- Feeds the middle pole of two branch breakers, left and right, from the phase B bar behind them.
- Datum: the bar's front face, at the middle of the breaker row. The bar is upright, 50 mm wide, with an M6 thread at the datum.
- The breakers' line tabs lie at 41 mm left and right, with their undersides 69.5 mm in front of the bar. Their M5 screws are driven from the front and must find a thread.
- An insulating bed is lowered over the strap afterwards. Its opening is 102 x 20.4 mm, and its fins stand 23 mm apart, above and below the strap.
- Current: 125 A to each side, 250 A from the bar. The supply can deliver 25 kA into a fault.
- Copper up to 1.55 A/mm² needs no heating test.
- Eleven rows a section make 11,000 a year.

One screw on the bar has to feed two breakers, so I bend the strap as a hat: a foot on the bar, two legs, and a pad to each side. Each leg carries only its own breaker's current, 125 / (19 x 5) = 1.3 A/mm², below the limit for copper.

The width of 19 mm leaves 2 mm to the fins on both sides, and the length of 100 mm passes the bed's opening. The 5 mm thickness gives the M5 line screws a thread as long as their diameter, so no nut is needed behind the pads. The foot keeps 17 mm flat between its bends, enough for the 14 mm conical washer of its M6 screw.

11,000 a year pay for a progressive die, which cuts and bends the copper. Holes and threads follow in a jig, then tin for the joints. Strength at 25 kA is to be tested.

CAD program (FreeCAD, mm):

```python
"""Centre strap."""

import FreeCAD as App
import Part
from FreeCAD import Vector

CLEAR = 7
TAP_5 = 5
BUS_Y = 157.5
BRANCH_Y = 93  # the breakers' backs
STRAP_T, STRAP_R = 5, 5
CENTRE_STRAP_W, CENTRE_STRAP_LEG = 19, 16
LINK_L = 100
LINE_SCREW_X = 41

SIDES = (-1, 1)


def round_bends(shape, corners, r):
    """Rounds the edges across the strap at these (x, z) corners, on both sides."""
    spots = [Vector(s * x, 0, z) for s in SIDES for x, z in corners]
    edges = [e for e in shape.Edges if any(e.CenterOfMass.distanceToPoint(p) < 0.01 for p in spots)]
    return shape.makeFillet(r, edges)


def pierce(shape, spots, z, d, reach=8):
    """Cuts round holes, to this reach on both sides of the height z."""
    return shape.cut([Part.makeCylinder(d / 2, 2 * reach, Vector(x, y, z - reach)) for x, y in spots])


h, high = STRAP_T / 2, BUS_Y - BRANCH_Y
inner, outer = CENTRE_STRAP_LEG - h, CENTRE_STRAP_LEG + h
half = [
    (outer, 0),
    (outer, high),
    (LINK_L / 2, high),
    (LINK_L / 2, high + STRAP_T),
    (inner, high + STRAP_T),
    (inner, STRAP_T),
]
outline = half + [(-x, z) for x, z in half[::-1]]
points = [Vector(x, -CENTRE_STRAP_W / 2, z) for x, z in outline]
section = Part.Face(Part.makePolygon(points + points[:1]))
strap = section.extrude(Vector(0, CENTRE_STRAP_W, 0))

strap = round_bends(strap, [(inner, STRAP_T), (outer, high)], STRAP_R)
strap = round_bends(strap, [(outer, 0), (inner, high + STRAP_T)], STRAP_R + STRAP_T)

strap = pierce(strap, [(0, 0)], 0, CLEAR)
strap = pierce(strap, [(s * LINE_SCREW_X, 0) for s in SIDES], high, TAP_5)

result = strap
Part.show(result)
```
